Inside a slow hydraulic motor, a link must carry 1,880 Nm in either direction from a rotor, whose centre circles 2.6 mm off the output axis, to the output shaft, which runs true. Measured from the floor of the shaft's socket, the shaft's internal spline runs from 4 to 40.5 mm and the rotor's from 81 to 161 mm, with a 47 mm bore between them, and a loose ring with a 10 mm hole blocks the way at 137.2 mm; both splines have 16 involute teeth of module 2.5, with 25 degree flanks and a profile shift of 0.8, 40 mm across the tips and 45.5 mm across the roots. The link turns at up to 250 rpm while the rotor's centre orbits eight times as fast, in mineral oil of up to 80 °C, and 3,000 are needed a year.

The link has to rock in both splines as it turns, so each end is a crowned spline head. With 96 mm between the heads' middles it leans asin(2.6 / 96) = 1.6 degrees. The tooth flanks run straight for 12 mm, then fall away at 2 degrees, which keeps the load off their ends. The tips drop 0.4 mm towards the ends of each 36 mm head. Without that, the leaning head would clear the socket's roots by only 0.02 mm.

It is turned from 20MnCr5, hobbed, and carburised so that the sliding flanks are hard. The 37.5 mm waist lies just below the 37.75 mm tooth roots, so the hob can run out. It bears 16 x 1,880,000 / (π x 37.5³) = 182 MPa, and R8 blends lead into it.

A 16 mm nose on each end, with a centre hole for machining, takes the end contact near the axis. The length of 136 mm leaves 1.2 mm of end float.

CAD program (FreeCAD, mm):

```python
"""Cardan shaft."""

import math
import FreeCAD as App
import Part
from FreeCAD import Vector

SOCKET_D = 47
TEETH, MODULE, SHIFT, FLANK_ANGLE = 16, 2.5, 0.8, 25
SPLINE_TIP = 44.5
SPLINE_ROOT = MODULE * (TEETH + 2 * SHIFT - 2.5)
ROOT_R = 0.5
WAIST_D = 37.5
WAIST_R = 8
NOSE_D = 16
NOSE_L = 2
CENTRE_D = 5
CARDAN = (96, 36, 0.46, 12, 2)
CROWN = 0.4  # the tips fall so much toward the ends of a head
AXIS = Vector(0, 0, 1)


def polar(r, degrees):
    return Vector(r * math.cos(math.radians(degrees)), r * math.sin(math.radians(degrees)), 0)


def tooth_space(play=0):
    """The space between two involute teeth of a link, along +x."""
    angle, root, out = math.radians(FLANK_ANGLE), SPLINE_ROOT / 2, SOCKET_D / 2
    width = MODULE * (math.pi / 2 - 2 * SHIFT * math.tan(angle)) + play
    left = []
    for r in (root, (root + out) / 2, out):
        roll = math.acos(MODULE * TEETH / 2 * math.cos(angle) / r)
        half = math.degrees(width / MODULE / TEETH + math.tan(roll) - roll - math.tan(angle) + angle)
        left.append(polar(r, half))

    # the root fillet touches the root line and the flank, which bulges into the space
    flank = Part.Circle(*left)
    x = left[0].x + ROOT_R
    reach = flank.Radius + ROOT_R
    centre = Vector(x, flank.Center.y - math.sqrt(reach**2 - (x - flank.Center.x)**2), 0)
    to_root = Vector(-1, 0, 0)
    to_flank = (flank.Center - centre).normalize()
    to_middle = (to_root + to_flank).normalize()
    left = [centre + to_root * ROOT_R, centre + to_middle * ROOT_R, centre + to_flank * ROOT_R, left[1], left[2]]
    right = [Vector(p.x, -p.y, 0) for p in left]

    return Part.Wire([
        Part.Arc(right[2], right[3], right[4]).toShape(),
        Part.LineSegment(right[4], left[4]).toShape(),
        Part.Arc(left[4], left[3], left[2]).toShape(),
        Part.Arc(left[2], left[1], left[0]).toShape(),
        Part.LineSegment(left[0], right[0]).toShape(),
        Part.Arc(right[0], right[1], right[2]).toShape(),
    ])


BLEND_L = math.sqrt(WAIST_R**2 - (WAIST_R - (SPLINE_TIP - WAIST_D) / 2 + CROWN)**2)


def wobbling_link(span, head, play, crest, fall):
    """Two crowned spline heads, blended into a waist; z = 0 is the middle of the front head."""
    end, rim, nose = head / 2, SPLINE_TIP / 2 - CROWN, -head / 2 - NOSE_L
    run = end + BLEND_L
    full, eased = tooth_space(play), tooth_space(play + (2 * run - crest) * math.tan(math.radians(fall)))
    sections = [(eased, -run), (full, -crest / 2), (full, crest / 2), (eased, run)]
    space = Part.makeLoft([wire.translated(Vector(0, 0, z)) for wire, z in sections], True, True)

    tips = Part.Arc(Vector(rim, 0, -end), Vector(SPLINE_TIP / 2, 0, 0), Vector(rim, 0, end))
    middle = math.asin(BLEND_L / WAIST_R) / 2
    blend = Part.Arc(
        Vector(rim, 0, end),
        Vector(WAIST_D / 2 + WAIST_R * (1 - math.cos(middle)), 0, run - WAIST_R * math.sin(middle)),
        Vector(WAIST_D / 2, 0, run),
    )
    rest = Part.makePolygon([
        Vector(WAIST_D / 2, 0, run),
        Vector(WAIST_D / 2, 0, span / 2),
        Vector(0, 0, span / 2),
        Vector(0, 0, nose + CENTRE_D * math.cos(math.radians(30))),
        Vector(CENTRE_D / 2, 0, nose),
        Vector(NOSE_D / 2, 0, nose),
        Vector(NOSE_D / 2, 0, -end),
        Vector(rim, 0, -end),
    ])
    profile = Part.Face(Part.Wire([tips.toShape(), blend.toShape()] + rest.Edges))
    link = profile.revolve(Vector(0, 0, 0), AXIS, 360)
    for i in range(TEETH):
        link = link.cut(space.rotated(Vector(0, 0, 0), AXIS, i * 360 / TEETH))
    return link.fuse(link.mirror(Vector(0, 0, span / 2), AXIS))


result = wobbling_link(*CARDAN)
Part.show(result)
```
